Two cross frames, 50 mm apart, carry wing bending through the body of a jet flying wing. Design the front one; two a year.

x is out from the centreline, z up from the chord plane:
- Skins bond to its edges: z about +217 and -169 at x 0, +176 and -121 at 240, +129 and -93 at 380, +93 and -68 at 563.
- Root ribs, 6 mm thick, stand at each end from x 563.6, with openings for a 20 mm high tab at z 8.
- Keel walls, 3 mm thick, cross at x 115 both sides, half-lapped at z 8. A separate strap will bridge the parted lower edge.
- An intake duct, 107 mm outside, passes at the centre, with M3 bolts 60 mm to each side.
- A wing-socket block bonds to the rear face at x 365 to 395, with its socket's axis at z 8. At 3.5 g it pushes down with 650 N, and the ends are held up.
- Cables and hoses must pass on both sides.

The frame is a flat plate with a curved edge, needed twice a year, so it is laser-cut from 6 mm aircraft plywood, which bonds to all its neighbours.

Windows lighten it and let the lines through, but x 345 to 430 stays solid at the socket block. The hardest place is the outer window, 95 mm long, where 650 N of shear bends the rims above and below: 325 x 47.5 / 784 = 20 MPa, and about 2 more from direct load. That settles the rim at 28 mm; at 20 mm the bending alone would be 39 MPa. Window corners are rounded.

The keel slots open downward from z 8, 3.2 mm wide, so the upper edge stays whole. The end tabs reach 5.8 mm into the ribs. The duct's hole is 107.2 mm, and its bolt holes are 4.5 mm, which lets the duct find its place. An M3 nut is only 5.5 mm across flats and would pull into so wide a hole, so a washer 9 mm across and 0.8 mm thick goes under each nut on the rear face, 2 mm clear of the duct. Duct flanges, frame, washer and lock nut then take up 5 + 6 + 0.8 + 4 = 15.8 mm. A 16 mm bolt would barely reach through the nut, so the duct's designer is asked for M3 x 20.

The part in CadQuery (millimetres):

```python
"""Front spar frame, drawn flat: x is the brief's x, y is the brief's z, and half the thickness lies on each side of z = 0."""

import math
import cadquery as cq

SWEEP = 47
JOINT_X = 570  # where the outer wings come off
APEX_Y, JOINT_TE = 2540, 2030  # trailing edge at the centreline and the joint
SEAM = 0.08  # half the glue line between two skins
BOND = 0.15  # glue line under the skins
JOINT_GAP = 0.4  # half the gap at the wing joint
NOSE_LAND, TAIL_LAND = 3, 1  # from the outline to the mould line, along the chord
STATIONS = (0, 0.005, 0.02, 0.06, 0.12, 0.2, 0.3, 0.42, 0.55, 0.7, 0.82, 0.92, 1)  # fractions of the chord
UPPER = {  # x: heights of the mould line at the stations
    0: (0, 34, 71, 124, 171, 203, 218, 215, 191, 141, 92, 44, 0),
    100: (0, 31, 64, 113, 158, 192, 209, 207, 183, 134, 83, 34, 0),
    200: (0, 26, 53, 94, 134, 168, 188, 188, 163, 112, 58, 22, 0),
    300: (0, 21, 42, 75, 107, 136, 155, 158, 137, 89, 44, 17, 0),
    430: (0, 16, 32, 57, 79, 98, 111, 114, 102, 69, 37, 14, 0),
    JOINT_X: (0, 13, 27, 48, 68, 84, 93, 94, 83, 58, 33, 14, 0),
}
LOWER = {  # x: depths at the stations
    0: (0, 18, 37, 65, 94, 125, 154, 171, 166, 130, 86, 42, 0),
    100: (0, 17, 35, 62, 91, 122, 150, 165, 159, 122, 77, 33, 0),
    200: (0, 15, 30, 54, 78, 102, 123, 135, 130, 96, 53, 21, 0),
    300: (0, 14, 28, 49, 70, 89, 104, 111, 103, 72, 40, 16, 0),
    430: (0, 13, 25, 43, 60, 75, 85, 87, 77, 53, 30, 13, 0),
    JOINT_X: (0, 13, 25, 40, 53, 63, 68, 66, 56, 39, 24, 11, 0),
}
DUCT_D = 104  # at the spar
DUCT_WALL = 1.5
DUCT_BOLTS = 8
PLY, THICK_PLY, PLAY = 3, 6, 0.2
LAP_Z = 8  # half-lap slots meet at this height
TAB = 20
KEEL_X = 115
ROOT_RIB_X = JOINT_X - JOINT_GAP - THICK_PLY / 2
FRAME_Y, thick, rim = 1022, THICK_PLY, 28
windows = ((135, 245), (265, 345), (430, 525))  # from x to x


def spline(knots, values):
    """The natural cubic through the values, as a function."""
    n, h = len(knots), [b - a for a, b in zip(knots, knots[1:])]
    upper, right, bend = [0] * n, [0] * n, [0] * n
    for i in range(1, n - 1):
        pivot = 2 * (h[i - 1] + h[i]) - h[i - 1] * upper[i - 1]
        upper[i] = h[i] / pivot
        right[i] = (6 * ((values[i + 1] - values[i]) / h[i] - (values[i] - values[i - 1]) / h[i - 1]) - h[i - 1] * right[i - 1]) / pivot
    for i in range(n - 2, 0, -1):
        bend[i] = right[i] - upper[i] * bend[i + 1]

    def at(t):
        i = min(max(sum(k <= t for k in knots) - 1, 0), n - 2)
        a, b = (knots[i + 1] - t) / h[i], (t - knots[i]) / h[i]
        return a * values[i] + b * values[i + 1] + ((a**3 - a) * bend[i] + (b**3 - b) * bend[i + 1]) * h[i] ** 2 / 6

    return at


def leading(x):
    return x * math.tan(math.radians(SWEEP))


def trailing(x):
    return APEX_Y + (JOINT_TE - APEX_Y) * x / JOINT_X


def ordinates(x, side):
    table = UPPER if side > 0 else LOWER
    column = [spline(list(table), [row[k] for row in table.values()])(x) for k in range(len(STATIONS))]
    return spline([math.sqrt(s) for s in STATIONS], column)


def height(x, y, side):
    """z of a skin's inside over a point of the plan."""
    x = abs(x)
    front, rear = leading(x) + NOSE_LAND, trailing(x) - TAIL_LAND
    u = math.sqrt((y - front) / (rear - front))
    return side * (ordinates(x, side)(u) + SEAM)


def edge(s, side):
    """The plate's upper or lower edge, a glue line inside the skin."""
    faces = (FRAME_Y - thick / 2, FRAME_Y + thick / 2)
    return side * (min(side * height(s, y, side) for y in faces) - BOND)


def window(start, end, sill=None, head=None):
    corners = [(s, edge(s, -1) + rim if sill is None else sill) for s in (start, end)]
    corners += [(s, edge(s, 1) - rim if head is None else head) for s in (end, start)]
    radius = min(16, 0.3 * min(math.dist(a, b) for a, b in zip(corners, corners[1:] + corners[:1])))
    return (
        cq.Workplane("XY")
        .workplane(offset=-thick)
        .polyline(corners)
        .close()
        .extrude(2 * thick)
        .edges("|Z")
        .fillet(radius)
    )


end = ROOT_RIB_X - THICK_PLY / 2
run = [end * (1 - math.cos(math.radians(180 * k / 36))) / 2 for k in range(37)]
top = [(s, edge(s, 1)) for s in run]
bottom = [(s, edge(s, -1)) for s in run]

# one half of the frame, with its tab, the keel's slot and the windows
body = (
    cq.Workplane("XY")
    .spline(top)
    .lineTo(*bottom[-1])
    .spline(bottom[::-1])
    .close()
    .extrude(thick / 2)
    .mirror("XY", union=True)
)
body = body.union(cq.Workplane("XY").box(2 * THICK_PLY - 0.4, TAB, thick).translate((end, LAP_Z, 0)))
body = body.cut(cq.Workplane("XY").box(PLY + PLAY, 400, 2 * thick).translate((KEEL_X, LAP_Z - 200, 0)))
for a, b in windows:
    body = body.cut(window(a, b))

body = body.mirror("YZ", union=True)

# windows below and above the duct
body = body.cut(window(-88, 88, head=-80)).cut(window(-88, 88, sill=85))

# the duct and its bolts
bolt_x = DUCT_D / 2 + DUCT_BOLTS
result = (
    body.faces(">Z")
    .workplane(origin=(0, 0, 0))
    .hole(2 * (DUCT_D / 2 + DUCT_WALL + 0.1))
    .pushPoints([(bolt_x, 0), (-bolt_x, 0)])
    .hole(4.5)  # wide for an M3 nut: a washer 9 across goes under each
)
```
